Left side wall of a laser enclosure on a granite table. It must stop stray 1064 nm light and carry brush seals.

Datum: table top, machine centre, table's front edge. Sizes in mm.

- The table ends 550 from centre. M6 threads lie 507 out, at 270, 520 and 780 back.
- A tilting hood's side swings past 490 out, from 590 up, and round its pivot from 474 up. The wall's top, at 605, must pass inside it with room for a brush.
- The hood's front seal meets the wall along a line from 130 back at the table, leaning back 10°. Another seal lies on the wall's top. Both need a band about 40 wide.
- Hood pivot: 28 across, 764 back, 505 up. A felt ring inside the wall, 28.5 x 50, shuts the gap round it against light.
- The back wall meets it 843 back, with M4 screws at 100, 300 and 500 up.
- A 30 square post with a foot plate, reaching 254 back, is welded into the front corner. An M5 screw through the front flange, 407 up, draws it in for welding and stays there.
- 12 a year.

The wall must start outside the hood and end inside it. From 535 mm out at the table it leans inward by 6°, which brings the top to 471 mm. That leaves 19 mm to the hood's side for a brush. Round the pivot it is tighter: 474 mm up the wall is still 485 mm out, and clears the hood by only 5 mm.

It is a pan of 2 mm DC01 steel, laser cut and bent, with 40 mm flanges on all four edges. The flanges give the seals their bands, the screws their seats and the sheet its stiffness. Because the wall leans, the foot is bent by 96° and the top by 84°, so both lie level.

Front and top flanges end in lips that stand 14 mm proud, so light has to turn corners before it reaches a brush. The front lip stops 105 mm short of each end of its flange; there the brush alone stops the light. The foot flange starts 254 mm back, behind the post's foot plate. A 34 mm hole clears the pivot by 3 mm all round. The rear flange has three holes for M4 clinch nuts, so the back wall can be screwed on from outside.

The part in build123d (millimetres):

```python
"""Left wall."""

import math
from functools import cache
from build123d import *

UP, DOWN, RIGHT, LEFT, REAR, FRONT = (Vector(v) for v in ((0, 0, 1), (0, 0, -1), (1, 0, 0), (-1, 0, 0), (0, 1, 0), (0, -1, 0)))
CUT = Mode.SUBTRACT


def sin(degrees):
    return math.sin(math.radians(degrees))


def cos(degrees):
    return math.cos(math.radians(degrees))


def tan(degrees):
    return math.tan(math.radians(degrees))


CLEAR = {2: 2.4, 2.5: 2.9, 3: 3.4, 4: 4.5, 5: 5.5, 6: 6.6, 8: 9, 10: 11, 16: 17.5}  # ISO 273
CLINCH_D = 5.4
SKIN = 2
TABLE = 900
WALL_X, WALL_Y, WALL_H, WALL_D, WALL_LEAN, RAKE, LIGHT_LIP = 535, (130, 843), 605, 40, 6, 10, 12
WALL_BOLTS = [(WALL_X - 28, y) for y in (270, 520, 780)]
WALL_ROWS = (100, 300, 500)
WALL_POST = 30
WALL_POST_TOP = WALL_H - 5
POST_SCREW_AT = 100
WALL_FOOT_Y = (135.5, 254)
WALL_FOOT_T = 12
PIVOT = (764, 1405)


def outline(plane, corners):
    """A polygon; a third number rounds that corner."""
    with BuildSketch(plane) as sketch:
        Polygon(*[corner[:2] for corner in corners], align=None)
        for u, v, radius in (corner for corner in corners if len(corner) == 3):
            fillet(sketch.vertices().sort_by_distance((u, v, 0))[0], radius)
    return sketch.sketch


def oblong(u, v, radius=0):
    return [(*corner, radius) if radius else corner for corner in ((u[0], v[0]), (u[1], v[0]), (u[1], v[1]), (u[0], v[1]))]


def prism(plane, corners, bounds, mode=Mode.ADD):
    low, high = sorted(bounds)
    extrude(outline(plane.offset(low), corners), high - low, dir=plane.z_dir, mode=mode)


def facing(point, way):
    return Plane(point, z_dir=way).location


def boss(points, way, d, length, mode=Mode.ADD):
    with Locations(*[facing(point, way) for point in points]):
        Cylinder(d / 2, length, align=(Align.CENTER, Align.CENTER, Align.MIN), mode=mode)


def drill(points, way, d, depth):
    """Holes into a face that looks along way."""
    boss(points, -Vector(way), d, depth, CUT)


def left_of(a, b):
    return UP.cross(Vector(b) - Vector(a)).normalized()


def fold(plane, a, b, angle, t, leg=0):
    """A bend on the edge a to b of a sheet that lies on the plane, left of that edge, with a flat leg. Gives the leg's plane."""
    a, b = plane.from_local_coords(a), plane.from_local_coords(b)
    edge, width = Plane(b, x_dir=a - b, z_dir=plane.z_dir), (a - b).length
    centre = 2 * t if angle > 0 else -t
    section = outline(Plane(b, x_dir=edge.x_dir, z_dir=-edge.y_dir), oblong((0, width), (0, t)))
    revolve(section, Axis(b + edge.z_dir * centre, edge.x_dir * math.copysign(1, angle)), abs(angle))
    flange = Plane(edge.location * Pos(0, 0, centre) * Rot(angle, 0, 0) * Pos(0, 0, -centre))
    if leg:
        prism(flange, oblong((0, width), (0, leg)), (0, t))
    return flange


def pan(plane, corners, t, depth, angles=None, relief=0):
    """A sheet with a flange on each edge, from its outside corners, anticlockwise. Gives each flange's plane, width and leg.

    The first flange starts by relief after its corner."""
    angles = angles or [90] * len(corners)
    normals = [left_of(a, b) for a, b in zip(corners, corners[1:] + corners[:1])]
    setbacks = [2 * t * tan(angle / 2) for angle in angles]
    flat = []
    for k, corner in enumerate(corners):
        m, n, p, q = normals[k - 1], normals[k], setbacks[k - 1], setbacks[k]
        flat.append(Vector(corner) + (m * (p - q * m.dot(n)) + n * (q - p * m.dot(n))) / (1 - m.dot(n) ** 2))
    prism(plane, [(p.X, p.Y) for p in flat], (0, t))
    flanges = []
    starts = [flat[0] + (flat[1] - flat[0]).normalized() * relief, *flat[1:]]
    for a, b, angle, setback in zip(starts, flat[1:] + flat[:1], angles, setbacks):
        flanges.append((fold(plane, a, b, angle, t, depth - setback), (b - a).length, depth - setback))
    return flanges


BACK_HOLES = [(WALL_X - WALL_D / 2 - z * tan(WALL_LEAN), z) for z in WALL_ROWS]
STUB_WAY = (PIVOT[0], (PIVOT[1] - TABLE) / cos(WALL_LEAN))
WALL_FACE = Plane((0, 0, 0), x_dir=REAR, z_dir=(cos(WALL_LEAN), 0, -sin(WALL_LEAN)))


def wall_post_plane():
    """The middle of the post in the left wall's front corner; z runs up the corner and x inward."""
    corner = Plane((0, WALL_Y[0], 0), x_dir=WALL_FACE.z_dir, z_dir=(tan(WALL_LEAN), tan(RAKE), 1))
    foot = corner.from_local_coords((SKIN + WALL_POST / 2, SKIN + WALL_POST / 2))
    return Plane(foot + corner.z_dir * ((WALL_FOOT_T + WALL_POST_TOP) / 2 - foot.Z) / corner.z_dir.Z, x_dir=corner.x_dir, z_dir=corner.z_dir)


POST_PLANE = wall_post_plane()


@cache
def make_left_wall():
    """A pan that leans inward, with lips that trap the light. Its outer foot line is x = 0. Its corners are welded shut"""
    height = WALL_H / cos(WALL_LEAN)
    corners = [(WALL_Y[0], 0), (WALL_Y[1], 0), (WALL_Y[1], height), (WALL_Y[0] + WALL_H * tan(RAKE), height)]
    with BuildPart() as wall:
        _, _, top, front = pan(WALL_FACE, corners, SKIN, WALL_D, [90 + WALL_LEAN, 90, 90 - WALL_LEAN, 90], relief=WALL_FOOT_Y[1] - WALL_Y[0] - 2 * SKIN)
        for (flange, width, leg), margin in ((top, 12), (front, 105)):
            for end in ((0, margin), (width - margin, width)):
                prism(flange, oblong(end, (leg - SKIN, leg)), (0, SKIN), CUT)
            fold(flange, (width - margin, leg), (margin, leg), -90, SKIN, LIGHT_LIP)
        prism(flange, [(0, leg - SKIN), (margin - SKIN, leg - SKIN), (1.5, leg + 11)], (0, SKIN))  # below the lip it widens to meet the hood's pile
        drill([WALL_FACE.from_local_coords(STUB_WAY)], -WALL_FACE.z_dir, 34, SKIN)
        drill([POST_PLANE.from_local_coords((0, -WALL_POST / 2 - SKIN, POST_SCREW_AT))], -POST_PLANE.y_dir, CLEAR[5], SKIN)
        drill([(WALL_X - x, y, 0) for x, y in WALL_BOLTS], DOWN, 8, SKIN)
        drill([(WALL_X - x, WALL_Y[1], z) for x, z in BACK_HOLES], REAR, CLINCH_D, SKIN)
    return wall.part


result = make_left_wall()
```
